- Needed: 400,000 a year, four for each toy quadcopter.
- It stands under a motor housing, softens landings and closes the housing so that the motor cannot drop out.
- Datum: the housing's mouth, z up along the motor's axis, mm.
- Mouth: four catches, each 45° long, on a 7.5 circle from z 0 to 0.9. Above them the bore is 7.9. The housing's lower face is 9.2 across.
- Motor: its end face is at z 3.2. Two leads, each 0.75 thick, leave it 1.5 apart, astride its axis, and turn out to one side into a groove 1.7 wide.
- Load: up to 13 N sideways at the ground in a hard landing, and falls from 1 m.
- It may reach 15 below the mouth. Hard floors, indoors; it is pushed in by hand, without glue.

Landing shocks and a snap fit both ask for something soft, so the foot is one TPE moulding.

- **Plug:** a 7.6 mm neck fills the circle of catches. Above it a barb is moulded at 8.2 mm, 0.35 mm a side over them; the bore squeezes it to 7.9 mm, so in place it catches on 0.2 mm a side. Its top tapers, which leads it in, and ends against the motor.
- **Hold:** 13 N sideways at the ground, 8.2 mm below the mouth, tips the foot with 107 N mm. Over the 8.3 mm from the flange's edge to the far catches that is a pull of about 13 N, less what the bore's wall takes. Whether 0.2 mm of TPE holds it is still to be tried on first mouldings, in the hardness chosen.
- **Flange:** 9 mm across and 1.3 mm thick, it bears on the housing's lower face, so a landing does not push the plug further in.
- **Tip:** a round end of 5.7 mm stands 8.2 mm below the mouth and slides over a floor's edges.
- **Core:** a 2.4 mm hole runs down from the top. It lets the barb give as it passes the catches, and keeps the section from being one thick lump in the mould.
- **Leads:** they span 2.25 mm where they leave the motor, so they start down the core. There they close up to 1.5 mm, and a slot 1.8 mm wide on one side lets both out to their groove.

The part in CadQuery (millimetres):

```python
"""Foot. z = 0 is the ground under its tip; the housing's mouth is at z = 8.2 (POD_FOOT)."""

import math

import cadquery as cq

WALL = 1.0
POD_FOOT = 8.2
POD_TOP = 32.4
POD_LIP = 7.5
POD_LIP_H = 0.9
MOTOR_L = 20
MOTOR_TOP = POD_TOP - WALL
MOTOR_Z = MOTOR_TOP - MOTOR_L
FOOT_D, FLANGE_D, FLANGE_H = 5.7, 9.0, 1.3
FOOT_NECK, FOOT_BARB, FOOT_CORE, FOOT_NOTCH = 7.6, 8.2, 2.4, 1.8  # as moulded, the barb stands 0.35 over the housing's catches; in place it fills the bore up to the motor

flange, lip = POD_FOOT - FLANGE_H, POD_FOOT + POD_LIP_H
s = math.sqrt(0.5)
foot = (
    cq.Workplane("XZ")
    .moveTo(0, 0)
    .threePointArc((FOOT_D / 2 * s, FOOT_D / 2 * (1 - s)), (FOOT_D / 2, FOOT_D / 2))
    .lineTo(FOOT_D / 2 + 0.08, flange)
    .lineTo(FLANGE_D / 2 - 0.7, flange)
    .threePointArc((FLANGE_D / 2 - 0.7 * (1 - s), flange + 0.7 * (1 - s)), (FLANGE_D / 2, flange + 0.7))
    .lineTo(FLANGE_D / 2, POD_FOOT)
    .lineTo(FOOT_NECK / 2, POD_FOOT)
    .lineTo(FOOT_NECK / 2, lip)
    .lineTo(FOOT_BARB / 2, lip + 0.15)
    .lineTo(FOOT_BARB / 2, MOTOR_Z - 0.7)  # the plug
    .lineTo(POD_LIP / 2 - 0.2, MOTOR_Z)
    .lineTo(FOOT_CORE / 2 + 0.12, MOTOR_Z)
    .lineTo(FOOT_CORE / 2, FOOT_D / 2)
    .threePointArc((FOOT_CORE / 2 * s, FOOT_D / 2 - FOOT_CORE / 2 * s), (0, (FOOT_D - FOOT_CORE) / 2))
    .close()
    .revolve(360, (0, 0, 0), (0, 1, 0))
)
notch = (  # way out for the motor leads
    cq.Workplane("XY", origin=(-FOOT_BARB, 0, POD_FOOT + 0.4))
    .box(FOOT_BARB, FOOT_NOTCH, MOTOR_Z, centered=(False, True, False))
)

result = foot.cut(notch)
```
